This flange sits on top of a tank stirrer's shaft and joins it to the drive above.

Datum: the shoulder at the top of the 60 mm shaft.

- A spigot, 40 mm diameter and 10 mm long, rises from the shoulder.
- The drive's flange is 130 mm across and 15 mm thick, with four 13 mm holes on a 100 mm circle. A 40 mm spigot projects 3 mm below it.
- Bolts: M12 × 30 from above, with 2 mm lock washers. Nuts underneath are not wanted, since there is chocolate below.
- With the bolts out, the stirrer sinks 6 mm. The same bolts must then catch and draw it up again; it weighs about 65 kg.
- Torque 420 N m running, 1,000 N m at a stall.
- Food area, washed.
- 120 a year.

The bolts fix the thickness. After the 15 mm drive flange and the 2 mm washer, 13 mm of each M12 bolt is left. A 15 mm disc takes all of that in its own threads and hides the bolt's end. When the stirrer has sunk 6 mm, 7 mm still engages, enough to lift 65 kg with four bolts.

At a stall each bolt has to pass 1,000 / (4 × 0.05) = 5,000 N, which is modest for M12.

One 40.05 mm bore centres both shafts: the stirrer's spigot fills 10 mm from below, the drive's enters 3 mm from above, and 2 mm stays free between them. The disc is 130 mm across like its partner, which leaves 9 mm of steel outside the threads. It is turned from 304 bar, drilled and tapped, and can be welded to the shaft.

The part in CadQuery (millimetres):

```python
"""Coupling."""

import cadquery as cq

COUPLING_D = 130
COUPLING_T = 15
COUPLING_BORE = 40.05
COUPLING_PCD = 100
BOLT_BEARINGS = range(45, 360, 90)

hole = 12

disc = (
    cq.Workplane("XY")
    .circle(COUPLING_D / 2)
    .circle(COUPLING_BORE / 2)
    .extrude(COUPLING_T)
    .edges("%CIRCLE")
    .chamfer(0.5)
    .faces(">Z")
    .workplane(origin=(0, 0, COUPLING_T))
    .polarArray(COUPLING_PCD / 2, BOLT_BEARINGS[0], 360, len(BOLT_BEARINGS))
    .hole(hole)
)

result = disc
```
